Design the moving part of a small aircraft's fin. Up the hinge line, from the pushrod's plane as zero, the fin carries 3 mm thick lugs at −10, 60 and 122 mm for a 1.5 mm hinge wire, and there is room for the surface from −16 to 138 mm. The fin's rear face is 5.4 mm ahead of the hinge line. It swings 25° each way, pushed by a rod with a 1.5 mm pin that must sit 15 mm to starboard of the hinge line to match the servo's arm. At 80 km/h the air asks about 0.08 N m, and the servo can give 0.38. It sits 1.35 m behind the nose, where each gram upsets the balance, and a dealer must be able to change it without glue. The tailplane lies over its top, held by two screws.

Weight this far back decides the build: a hollow shell with 0.75 mm walls, sintered in PA12 so that horn, hinge seats and skin are one piece. Two 4 mm holes in the nose let the powder out.

The nose is round about the hinge line at 4.6 mm radius, so the gap to the fin stays 0.8 mm at any angle. Chord is 54 to 60 mm, falling to 44 mm at the top.

Around each lug slot and the horn the nose is solid for 11 mm. The slots are 3.6 mm wide for the 3 mm lugs. The horn is 2 mm thick with its hole at 15 mm; at the servo's full 0.38 N m it sees 25 N.

The wire's bore is blind at the bottom and open at the top, where a small screw shuts the wire in. The wire draws out upward, so the tailplane comes off first. Bore and horn hole are drilled to 1.55 mm, since sintered holes are too rough for a hinge.

The part in build123d (millimetres):

```python
"""Rudder, laid on its side: x runs up the hinge line from the pushrod's plane, y aft and z to starboard."""

from build123d import *

ADD = Mode.ADD
CUT = Mode.SUBTRACT
HERE = Location()
SINTER = 0.75
RUDDER_R = 4.6
RUDDER_LUGS = (-10, 60, 122)
RUDDER = ((-16, 54), (118, 60), (132, 56), (138, 44))  # along the hinge, chord
ARM = 15
LUG = 3
PIVOT = 1.54
BLIND_END = 4.6


def facing(origin, z, x=None):
    return Plane(origin, x_dir=x, z_dir=z).location


def forward(y, z=0, x=0):
    """A place whose z points forward and whose y points to starboard."""
    return facing((x, y, z), (0, -1, 0), (1, 0, 0))


def sideways(x, y=0, z=0, side=1):
    """A place whose z points along the hinge line and whose x points aft."""
    return facing((side * x, y, z), (side, 0, 0), (0, 1, 0))


def block(x0, x1, y0, y1, z0, z1, mode=ADD, at=HERE):
    with Locations(at * Pos((x0 + x1) / 2, (y0 + y1) / 2, (z0 + z1) / 2)):
        Box(abs(x1 - x0), abs(y1 - y0), abs(z1 - z0), mode=mode)


def boss(d, z0, z1, *places, mode=ADD):
    with Locations(*(place * Pos(0, 0, (z0 + z1) / 2) for place in places or [HERE])):
        Cylinder(d / 2, abs(z1 - z0), mode=mode)


def bore(d, z0, z1, *places):
    boss(d, z0, z1, *places, mode=CUT)


def holes(d, *centres):
    with Locations(*centres):
        Circle(d / 2, mode=CUT)


def figure(corners, r=0.0, grow=0.0):
    """A sketch through corners, rounded and grown."""
    corners = list(corners)
    if sum(a[0] * b[1] - a[1] * b[0] for a, b in zip(corners, corners[1:] + corners[:1])) < 0:
        corners.reverse()
    with BuildSketch() as sketch:
        Polygon(*corners, align=None)
        if r:
            fillet(sketch.vertices(), r)
        if grow:
            offset(amount=grow)
    return sketch.face()


rows = RUDDER
r = RUDDER_R
lugs = RUDDER_LUGS
droop = 0.0
screwed = True

def outline(x, chord, wall):
    nose, edge = r - wall, 0.3 if wall else 0.55
    share = (nose - edge) / (r - 0.55)
    corners = [(x, 0, nose), (x, chord * share, droop * share + edge), (x, chord * share, droop * share - edge), (x, 0, -nose)]
    return Wire([*(Edge.make_line(a, b) for a, b in zip(corners, corners[1:])), Edge.make_three_point_arc(corners[-1], (x, -nose, 0), corners[0])])
inside = [(rows[0][0] + 1.2, rows[0][1]), *rows[1:-1], (rows[-1][0] - 1.2, rows[-1][1])]
with BuildPart() as room:
    add(Solid.make_loft([outline(*row, SINTER) for row in inside], True))
    for x in (*lugs, 0):
        block(x - 5.5, x + 5.5, -10, 5.5, -10, 10, CUT)
    if screwed:
        block(rows[-1][0] - 11, rows[-1][0], -10, 3.3, -10, 10, CUT)
with BuildPart() as flap:
    add(Solid.make_loft([outline(*row, 0) for row in rows], True))
    add(room.part, mode=CUT)
    with BuildSketch(Plane.YZ):
        add(figure([(-2.4, 1), (5, 1), (5, r), (2.4, ARM), (-2.4, ARM)]))
        with Locations((0, ARM)):
            Circle(2.4)
        holes(PIVOT, (0, ARM))
    extrude(amount=1, both=True)
    for x in lugs:
        block(x - LUG / 2 - 0.3, x + LUG / 2 + 0.3, -10, 4, -10, 10, CUT)
    if screwed:
        bore(PIVOT, min(lugs) - BLIND_END, rows[-1][0], sideways(0))
        bore(1.75, -9, 0, sideways(rows[-1][0]))
        bore(4.8, -2, 0, sideways(rows[-1][0]))
    else:
        bore(PIVOT, rows[0][0], max(lugs) + BLIND_END, sideways(0))
    bore(4, 2, 8, *(forward(0, 0, (a + b) / 2) for a, b in zip(lugs, lugs[1:])))  # powder outlets

result = flap.part
```
